- Carries a camera and a touch screen above a wheelchair's left armrest.
- Datum: top of the armrest pod, on its centre line, in the plane of the camera's back; x to the rear, y inboard, z up.
- Pod: two M5 bolts at x = 46 and 82, y = 0.
- Camera, 86 x 55 mm, 118 g: looks forward, centred at y = 22, z = 120.
- Screen, 92 x 58 mm, 95 g: faces the rider, centred at y = 22, z = 60.
- Each has two M3 threads in its back, 44 mm apart and level, 7 mm deep.
- The screen's back may lie up to 20 mm behind the camera's back.
- A careless hand may push with 60 N at the top edge.
- Used outdoors. 100 a year.

Camera and screen face opposite ways, so one flat plate can carry both, with the camera on its front and the screen on its back. Bending the plate's lower end makes the foot. That is one laser-cut blank with one bend, and no weld.

The foot is 28 mm wide. A 60 N push at the top, 143 mm up, gives about 8.4 N m at the first bolt. Less its 5.5 mm hole, a 5 mm plate sees 90 MPa there, well below the yield of 5052-H32. This alloy also bends without cracking at the 7.5 mm inside radius, 1.5 times the thickness.

Above the pod the stem widens to 72 mm, towards the inboard side, because both units are centred 22 mm inboard of the bolts. The plate stays narrower than either unit, so its side edges are hidden. M3 x 10 screws pass through the 5 mm plate and reach 5 mm into the threads.

The model, in OpenSCAD:

```openscad
// Mast.

$fn = 96;

SIDES = [-1, 1];
CLEAR_5 = 5.5;
FRAME_Y = 200;  // tube centres from the middle of the chair
TUBE_D = 28;
GUARD_Y = FRAME_Y + TUBE_D / 2;
GUARD_T = 3;
BEAM_W = 30;
BEAM_Y = GUARD_Y + GUARD_T + BEAM_W / 2;
BEAM_POD_X = [-236, -200];
POD_TOP = 663;
MAST_X = -282;
MAST_T = 5;
MAST_R = 7.5;
MAST_Y = -210;
MAST_W = 72;
MAST_STEM = 28;
MAST_FOOT = 78;
MAST_NECK = 690;
MAST_TOP = 806;
CAMERA_Z = 783;
SCREEN_Z = 723;
MAST_SCREW_Y = 22;
CORNER_R = 5;
MAST_BEND = MAST_T + MAST_R;

function arc(centre, r, from, to, steps = 24) =
    [for (i = [0:steps]) let (a = from + (to - from) * i / steps) centre + r * [cos(a), sin(a)]];

// A quarter bend upward from the end of a flat that lies on y = 0 and ends at x = 0, and its flange.
module angle_section(t, r, height) {
    intersection() {
        translate([0, r + t]) difference() {
            circle(r + t);
            circle(r);
        }
        square(r + t);
    }
    translate([r, r + t]) square([t, height - r - t]);
    // the end of the flat, inside the foot
    translate([-1, 0]) square([1, t]);
}

// The upright part seen from behind: x across the chair from the stem, y up from the pod's top.
module mast_outline() {
    off = MAST_Y + BEAM_Y;
    neck = MAST_NECK - POD_TOP;
    top = MAST_TOP - POD_TOP;
    left = -MAST_STEM / 2;
    right = off + MAST_W / 2;
    r = CORNER_R;
    slope = atan2(18, right + left);  // the neck's lower edge
    setback = r * tan((90 - slope) / 2);

    difference() {
        polygon(concat(
            [[left, MAST_BEND], [-left, MAST_BEND]],
            arc([-left + r, neck - 6 - setback], r, 180, 90 + slope),
            arc([right - r, neck + 12 + setback], r, slope - 90, 0),
            arc([right - r, top - r], r, 0, 90),
            arc([left + r, top - r], r, 90, 180)
        ));
        for (side = SIDES, z = [CAMERA_Z, SCREEN_Z])
            translate([off + side * MAST_SCREW_Y, z - POD_TOP]) circle(1.8);
    }
}

module mast_foot_outline() {
    difference() {
        hull() {
            translate([MAST_BEND, -MAST_STEM / 2]) square([1, MAST_STEM]);
            for (side = SIDES)
                translate([MAST_BEND + MAST_FOOT - CORNER_R, side * (MAST_STEM / 2 - CORNER_R)])
                    circle(CORNER_R);
        }
        for (x = BEAM_POD_X)
            translate([x - MAST_X, 0]) circle(CLEAR_5 / 2);
    }
}

union() {
    linear_extrude(MAST_T) mast_foot_outline();
    translate([MAST_BEND, 0, 0]) rotate([90, 0, 180])
        linear_extrude(MAST_STEM, center = true) angle_section(MAST_T, MAST_R, MAST_BEND + 1);
    rotate([90, 0, 90]) linear_extrude(MAST_T) mast_outline();
}
```
